Technicians put a sample tube into our osmometer through this mouth, which joins the cold well to the deck above it. 800 a year.

Heights are from the cold block's top face, on the well's axis. The block is at -15 °C. It has M3 threads, 8 mm deep, 18 mm to either side of the axis, and a 14 x 1.5 mm O-ring in a recess 17.2 mm wide and 1.15 mm deep.

The deck lies between 12 and 16 mm, with a 30 mm hole. A 5 mm foam ring under it must be squeezed by about 30% against your part.

The tube is 13.2 mm across with a 15 mm rim. During a test the rim's underside is at 14 mm, and a 15.5 mm mandrel from above presses on the rim. Afterwards the rim's top rises to 27 mm and must stand at least 8 mm proud. Up to 2 mL spilt on the deck should stay out of the well. Glycol and 70% ethanol will wet the part.

Apart from its screw holes the part is round, so it is turned from rod. Acetal withstands glycol, and it conducts several hundred times less heat than aluminium, which would carry the block's cold up to the deck.

The 14 mm bore leaves 0.4 mm round the tube. From 12.3 mm up it opens at 45° to 27 mm, which guides the tube in and gives its rim and the 15.5 mm mandrel free room: it is already 17.4 mm wide at the rim's underside.

The top is at 18.8 mm. That is 2.8 mm above the deck, a lip that keeps the 2 mL out of the well, and it leaves the raised tube 8.2 mm proud. Surface tension lets a puddle of water stand about 2.5 mm deep. That is 0.3 mm below the top, but it would stand 2 mm above a lip of only 0.5 mm and could run over into the well.

A 47 mm flange covers the O-ring and carries the foam ring. At 8.5 mm high it leaves 3.5 mm under the deck, so the 5 mm foam is squeezed by 30%. The screw heads sit in recesses 3 mm deep and stay below the foam. The 29 mm neck clears the deck's hole by 0.5 mm.

The part in CadQuery (millimetres):

```python
"""Chamber mouth."""

import cadquery as cq

CLEAR = {3: 3.4, 4: 4.5, 5: 5.5}


def pair(half):
    return -half, half


CLAMP_YS = pair(18)
MOUTH_D, MOUTH_FLANGE, MOUTH_SEAT, MOUTH_H, MOUTH_BORE = 29, 47, 8.5, 18.8, 14
MOUTH = [(MOUTH_D / 2 - 0.3, MOUTH_H), (MOUTH_D / 2, MOUTH_H - 0.3), (MOUTH_D / 2, MOUTH_SEAT), (MOUTH_FLANGE / 2, MOUTH_SEAT), (MOUTH_FLANGE / 2, 0)]
FUNNEL = [(13.5, MOUTH_H), (MOUTH_BORE / 2, 12.3), (MOUTH_BORE / 2, 0)]

result = (
    cq.Workplane("XZ")
    .polyline(MOUTH + FUNNEL[::-1])
    .close()
    .revolve(360, (0, 0, 0), (0, 1, 0))
    .copyWorkplane(cq.Workplane("XY", origin=(0, 0, MOUTH_SEAT)))
    .pushPoints([(0, y) for y in CLAMP_YS])
    .cboreHole(CLEAR[3], 6.2, 3)
)
```
